- Glowing canister on the shoulder of a toy tank's turret, one on each side: 200,000 a year.
- It stands on a flat floor of 1.4 mm ABS, which can be pierced and reached from below. Datum: the centre of a 3 mm LED that comes up through this floor, its dome 2.8 mm high.
- Room from the datum: 21 mm ahead, 24 mm behind, 10 mm toward the turret's middle; open outward. It should stay below the roof, 16 mm above the floor.
- It should look like a stepped tank or flask lying along the turret, and light up over its whole length.
- Children will grab it, so it must not come off without a tool.

One LED has to light the whole body, so the canister is a hollow shell in amber polycarbonate, open at the bottom, with the lamp in the middle. The wall is 1.2 mm. Polycarbonate also takes rough handling.

The body is a half round on straight sides that reach the floor, with one degree of draft, so it pulls straight off its core. A drum of 6.4 mm radius sits between ends of 5.2 mm, with three raised bands and a small nose. It is 35.5 mm long and 12.4 mm high, inside the room on every side. Its left and right sides are alike, so one mould serves both sides of the turret.

The hollow runs on into the nose, 4 mm wide and to 1.2 mm from its tip. A solid nose would be 4.2 mm thick from the hollow to its tip, and would sink or hold bubbles that show when the lamp is lit.

Cement alone might give way to a child's grip. Two bosses inside take 2.6 mm tapping screws from under the floor, 6 mm ahead of and behind the LED. That leaves over 6 mm between them at the floor, enough for the lamp and its light.

Their pilot holes are 2.3 mm at the mouth and narrow to 2.16 mm at the screw's tip, on average 0.86 of the screw's diameter. A hole of 2.08 mm, 0.8 of the screw's diameter, suits ABS, but polycarbonate needs about 0.85, or the bosses may crack in time and let the lamp go.

The part in CadQuery (millimetres):

```python
"""Side lamp."""

import math
import cadquery as cq

DRAFT = 1
CORE_DRAFT = 0.6  # ribs, bosses and bores
PILOT_D = 2.3  # for 2.6 mm screws in polycarbonate
BOSS_D = 5.4
LAMP_AXIS = 5.6
LAMP_DRUM, LAMP_ENDS, LAMP_NOSE = (-9, 7, 6.4), (-16, 15.5, 5.2), (12, 18.5, 3.2)  # from, to, radius; the nose starts far enough back for its hollow to meet the body's
LAMP_BANDS = [(-17, -14.5, 5.9), (-9.2, -7.6, 6.8), (5.6, 7.2, 6.8)]
LAMP_SCREWS_X, LAMP_WALL = (-6, 6), 1.2


def tan(degrees):
    return math.tan(math.radians(degrees))


def screw_boss(root, tip, at=(0, 0)):
    lean = abs(tip - root) * tan(CORE_DRAFT)
    return (
        cq.Workplane("XZ", origin=(*at, 0))
        .polyline([(PILOT_D / 2, tip), (BOSS_D / 2, tip), (BOSS_D / 2 + lean, root), (PILOT_D / 2 - lean, root)])
        .close()
        .revolve(360, (0, 0, 0), (0, 1, 0))
    )


def lamp_drum(start, end, radius, inset=0):
    """One step of the canister: a half round on skirts that reach the floor."""
    r, start, end = radius - inset, start + inset, end - inset
    skirt = r + (LAMP_AXIS + 1) * tan(DRAFT)
    drum = (
        cq.Workplane("YZ")
        .workplane(offset=start)
        .moveTo(-r, LAMP_AXIS)
        .lineTo(-skirt, -1)
        .lineTo(skirt, -1)
        .lineTo(r, LAMP_AXIS)
        .threePointArc((0, LAMP_AXIS + r), (-r, LAMP_AXIS))
        .close()
        .extrude(end - start)
    )
    leaning_ends = (
        cq.Workplane("XZ")
        .polyline([(start, -1), (end, -1), (end - 0.3, 16), (start + 0.3, 16)])
        .close()
        .extrude(10, both=True)
    )
    return drum.intersect(leaning_ends)


def lamp_body(inset):
    return lamp_drum(*LAMP_DRUM, inset).union(lamp_drum(*LAMP_ENDS, inset))


def make_side_lamp():
    lamp = lamp_body(0).union(lamp_drum(*LAMP_NOSE))
    for band in LAMP_BANDS:
        lamp = lamp.union(lamp_drum(*band))
    lamp = (
        lamp.cut(lamp_body(LAMP_WALL))
        .cut(lamp_drum(*LAMP_NOSE, LAMP_WALL))
        .cut(cq.Workplane("XY").box(60, 20, 5).translate((0, 0, -2.5)))
    )
    for x in LAMP_SCREWS_X:
        lamp = lamp.union(screw_boss(14, 0, (x, 0)).intersect(lamp_body(LAMP_WALL / 2)))
    return lamp


result = make_side_lamp()
```
